A small robot car needs a wheel centre that looks like a road car's and goes on and off by hand.

Datum: the outer end of the drive hexagon; distances run inboard.
- Hexagon: brass, 8 mm across flats. It has a groove 7 mm across from 8.5 to 10.3 mm. A set screw sits in one flat from 11.25 mm.
- Tyre: hollow rubber, 47 mm outside, from 5.05 mm outboard of the datum to 13.55 mm inboard. Its two beads have a 35.7 mm bore unstretched, are 2.7 mm wide and stand 13.2 mm apart. They must not creep sideways.
- The motor bracket's face is at 16.25 mm.
- Loads: 11 N on the tyre, 9 N sideways at the floor, 0.20 N m of torque.
- It must run true, and stay on under the side load.
- Indoor use; 10,000 a year.

Spokes, a tyre seat and a snap fit in one cheap piece point to injection moulding. ABS is springy enough for the snap and takes the silver paint on the face.

The tyre stretches onto 37.2 mm seats. A raised 39 mm band between its beads keeps them from creeping. Five split spokes with mock wheel nuts give the look, with 7° of draft so they leave the mould.

The hub is a hexagonal socket 11 mm deep, which stops short of the set screw. Its flats have play and draft, so three ribs without draft pinch the hexagon by 0.045 mm each and centre the wheel. Three slits, 7 mm long, part the mouth into fingers. Each finger has a 0.25 mm barb that drops into the groove. The barb's back slopes at 30°, so a firm pull releases it.

I estimate at least 38 N of hold at the loosest fit, against 9 N of side force. The pull needed to remove the wheel must be tested.

CAD program (FreeCAD, mm):

```python
"""Rim. The origin is the middle of its outer face, and z points outboard; the brief's datum, the drive hexagon's outer end, lies at z = -5.25.
Names that end in _AT are distances from the car's middle."""

import FreeCAD as App
import Part
from FreeCAD import Vector
from math import cos, radians, sin, tan

FACE_AT = 48.5
RIM_AT = 72
LEAD_IN = 0.3
END_PLAY = 0.1
COVER_FRONT = 3
BUSH_L = 5
BUSH_AT = FACE_AT - COVER_FRONT
WASHER_AT, WASHER_T = BUSH_AT + BUSH_L + END_PLAY, 0.5
CLIP_AT = WASHER_AT + WASHER_T + END_PLAY / 2
CLIP_T = 0.6
COUPLER_AT = CLIP_AT + CLIP_T
COUPLER_AF = 8
COUPLER_L = 15
RIM_D, RIM_BORE, RIM_W, RIM_EDGE_R = 37.2, 33.8, 19, 0.4
RIM_STEP_D, RIM_STEP_Z, SPOKE_BACK = 31.4, -3, -4.2
BAND_D, BEAD_W = 39, 2.9  # locates the tyre's beads
SPOKES, SPOKE_DRAFT, RIM_DRAFT = 5, 7, 1
DISH = [(2.8, -2.5), (10, -0.4), (17.2, -0.4)]  # radius and height of the spokes' faces
SPOKE_HALF, SPOKE_TAPER, CROTCH_R = 2.55, 1.5, 4.3  # half a split spoke's width at the lip
SPLIT_HALF, SPLIT_TAPER, SPLIT_OPEN, SPLIT_NOSE_R = 1.8, 3.5, (7, 15), 1.8
STAR_FLOOR, CAP_D, CAP_H = -3.3, 3.8, 0.6
LUG_R, LUG_HOLE_D, LUG_FLOOR, LUG_NUT_D, LUG_NUT_H = 5.1, 2.6, -2.9, 1.3, 0.7
HUB_FLOOR, HUB_DEPTH, HUB_WALL, HUB_PLAY, HUB_DRAFT = COUPLER_AT + COUPLER_L - RIM_AT, 11, 1.3, 0.1, 0.6
HUB_RIBS, HUB_RIB_W, HUB_RIB_RAMP, HUB_GRIP = 3, 1.2, 1.5, 0.09
BARB_H, BARB_LAND, BARB_ANGLE = 0.25, 0.3, 30
SLIT_W, SLIT_L, SLIT_R = 2, 7, 0.9
ORIGIN, Z_AXIS = Vector(0, 0, 0), Vector(0, 0, 1)


def polar(r, angle):
    return (r * cos(radians(angle)), r * sin(radians(angle)))


def lean(height, angle):
    return abs(height) * tan(radians(angle))


def outline(points, radius=0, corners=()):
    """A closed wire through the points, with the corners of the given indices rounded."""
    stops = []
    for i, p in enumerate(points):
        if i in corners:
            back = (points[i - 1] - p).normalize()
            ahead = (points[(i + 1) % len(points)] - p).normalize()
            half = back.getAngle(ahead) / 2
            reach = radius / tan(half)
            middle = p + (back + ahead).normalize() * (radius / sin(half) - radius)
            stops.append((p + back * reach, middle, p + ahead * reach))
        else:
            stops.append((p, None, p))
    edges = []
    for i, (start, middle, end) in enumerate(stops):
        edges.append(Part.LineSegment(stops[i - 1][2], start).toShape())
        if middle is not None:
            edges.append(Part.Arc(start, middle, end).toShape())
    return Part.Wire(edges)


def on_xz(points):
    return [Vector(x, 0, z) for x, z in points]


def revolved(wire):
    return Part.Face(wire).revolve(ORIGIN, Z_AXIS, 360)


def around(shape, count):
    return [shape.rotated(ORIGIN, Z_AXIS, k * 360 / count) for k in range(count)]


def vee(half_width, taper, nose_r, reach, z, grow):
    """The wedge between two neighbouring spokes, whose edges stand half_width off the spokes' middles at the lip.
    It lies at height z, and its edges and nose are moved outwards by grow."""
    half_width, nose_r = half_width - grow / cos(radians(taper)), nose_r + grow
    sector_half, slope = radians(180 / SPOKES), tan(radians(taper))
    x = (half_width - slope * RIM_BORE / 2) / (tan(sector_half) - slope)
    end = Vector(reach, half_width + slope * (reach - RIM_BORE / 2), z)
    apex = Vector(x, x * tan(sector_half), z)
    far = Vector(*polar(1.3 * reach, 180 / SPOKES), z)
    other_end = App.Rotation(Z_AXIS, 360 / SPOKES).multVec(Vector(end.x, -end.y, z))
    return outline([apex, end, far, other_end], nose_r, [0])


def rim_spokes():
    """Five dished split spokes; each pair of ribs meets its neighbour round a mock wheel nut."""
    low = SPOKE_BACK - 1
    window = Part.makeLoft([vee(SPOKE_HALF, SPOKE_TAPER, CROTCH_R, RIM_D, 0, 0),
                            vee(SPOKE_HALF, SPOKE_TAPER, CROTCH_R, RIM_D, low, -lean(low, SPOKE_DRAFT))], True, True)
    land = Part.makeLoft([vee(SPLIT_HALF, SPLIT_TAPER, SPLIT_NOSE_R, RIM_D, SPOKE_BACK, lean(SPOKE_BACK, SPOKE_DRAFT)),
                          vee(SPLIT_HALF, SPLIT_TAPER, SPLIT_NOSE_R, RIM_D, 1, -lean(1, SPOKE_DRAFT))], True, True)
    splits = revolved(outline(on_xz([
        (0, 0), (0, STAR_FLOOR), (SPLIT_OPEN[0], STAR_FLOOR), (SPLIT_OPEN[0] + LEAD_IN, SPOKE_BACK),
        (SPLIT_OPEN[1], SPOKE_BACK), (RIM_BORE / 2, 0)])))
    for shape in around(land, SPOKES):
        splits = splits.cut(shape)

    dish = Part.Arc(*on_xz(DISH)).toShape()
    back = Part.makePolygon(on_xz([DISH[-1], (DISH[-1][0], SPOKE_BACK), (0, SPOKE_BACK), (0, DISH[0][1]), DISH[0]]))
    spokes = revolved(Part.Wire([dish] + back.Edges))
    for shape in around(window, SPOKES):
        spokes = spokes.cut(shape)
    spokes = spokes.cut(splits)
    cap = Part.makeCone(CAP_D / 2 + lean(CAP_H, SPOKE_DRAFT), CAP_D / 2, CAP_H, Vector(0, 0, STAR_FLOOR))
    spokes = spokes.fuse(cap)
    for k in range(SPOKES):
        lug = Vector(*polar(LUG_R, (2 * k + 1) * 180 / SPOKES), LUG_FLOOR)
        spokes = spokes.cut(Part.makeCone(LUG_HOLE_D / 2, LUG_HOLE_D / 2 + lean(LUG_FLOOR, 2), -LUG_FLOOR, lug))
        spokes = spokes.fuse(Part.makeCone(LUG_NUT_D / 2, LUG_NUT_D / 2 - lean(LUG_NUT_H, 15), LUG_NUT_H, lug))
    return spokes.removeSplitter()


def hexagon(z, half, corner_r):
    corners = [Vector(*polar(half / cos(radians(30)), k * 60), z) for k in range(6)]
    return outline(corners, corner_r, range(6))


def rim_hub():
    """A hexagon socket behind the spokes; the end of the drive hexagon (COUPLER) stops on its floor."""
    mouth, flat = HUB_FLOOR - HUB_DEPTH, (COUPLER_AF + HUB_PLAY) / 2
    mouth_flat, crest = flat + lean(HUB_DEPTH, HUB_DRAFT), (COUPLER_AF - HUB_GRIP) / 2
    root_flat = mouth_flat + HUB_WALL + lean(SPOKE_BACK - mouth, HUB_DRAFT)
    tip, land = crest - BARB_H, mouth + HUB_RIB_RAMP
    barb = [(crest, land + BARB_LAND + BARB_H / tan(radians(BARB_ANGLE))), (tip, land + BARB_LAND), (tip, land)]
    slit = [(SLIT_W / 2 + lean(SLIT_L, HUB_DRAFT), mouth), (SLIT_W / 2, mouth + SLIT_L)]
    # Each section: its height, and the distance of its flats from the axis
    outside = [(mouth, mouth_flat + HUB_WALL), (SPOKE_BACK - RIM_EDGE_R, root_flat), (SPOKE_BACK, root_flat + RIM_EDGE_R)]
    inside = [(mouth, mouth_flat + LEAD_IN), (mouth + LEAD_IN, mouth_flat), (HUB_FLOOR, flat)]
    body = Part.makeLoft([hexagon(z, half, HUB_WALL) for z, half in outside], True, True)
    socket = Part.makeLoft([hexagon(z, half, LEAD_IN) for z, half in inside], True, True)
    hub = body.cut(socket)
    # Ribs without draft, each with a ramp at the mouth that rises to its barb, and a slit in the flat opposite
    profile = [(crest, HUB_FLOOR), *barb, (mouth_flat + LEAD_IN / 3, mouth + LEAD_IN), (mouth_flat + LEAD_IN / 3, HUB_FLOOR)]
    rib = Part.Face(outline([Vector(-HUB_RIB_W / 2, y, z) for y, z in profile])).extrude(Vector(HUB_RIB_W, 0, 0))
    gap = outline(on_xz(slit + [(-x, z) for x, z in slit[::-1]]), SLIT_R, [1, 2])
    gap = Part.Face(gap).extrude(Vector(0, -COUPLER_AF, 0))
    for shape in around(rib, HUB_RIBS):
        hub = hub.fuse(shape)
    for shape in around(gap, HUB_RIBS):
        hub = hub.cut(shape)
    return hub.removeSplitter()


spokes, hub = rim_spokes(), rim_hub()
seat, bore, band, step = RIM_D / 2, RIM_BORE / 2, BAND_D / 2, RIM_STEP_D / 2
band_end = BEAD_W - RIM_W
barrel = [(bore, 0), (bore - lean(RIM_STEP_Z, 2), RIM_STEP_Z), (step, RIM_STEP_Z), (step - lean(1, SPOKE_DRAFT), SPOKE_BACK),
          (bore, SPOKE_BACK), (bore + lean(RIM_W + SPOKE_BACK, RIM_DRAFT), -RIM_W), (seat - lean(BEAD_W, RIM_DRAFT), -RIM_W),
          (seat, band_end), (band - lean(band_end - SPOKE_BACK, RIM_DRAFT), band_end + LEAD_IN), (band, SPOKE_BACK),
          (band - lean(1, SPOKE_DRAFT), -BEAD_W - LEAD_IN), (seat, -BEAD_W), (seat - lean(BEAD_W, RIM_DRAFT), 0)]
rim = revolved(outline(on_xz(barrel), RIM_EDGE_R, [0, 1, 4, 5, 6, 7, 11, 12]))

result = rim.fuse(spokes).fuse(hub).removeSplitter()
Part.show(result)
```
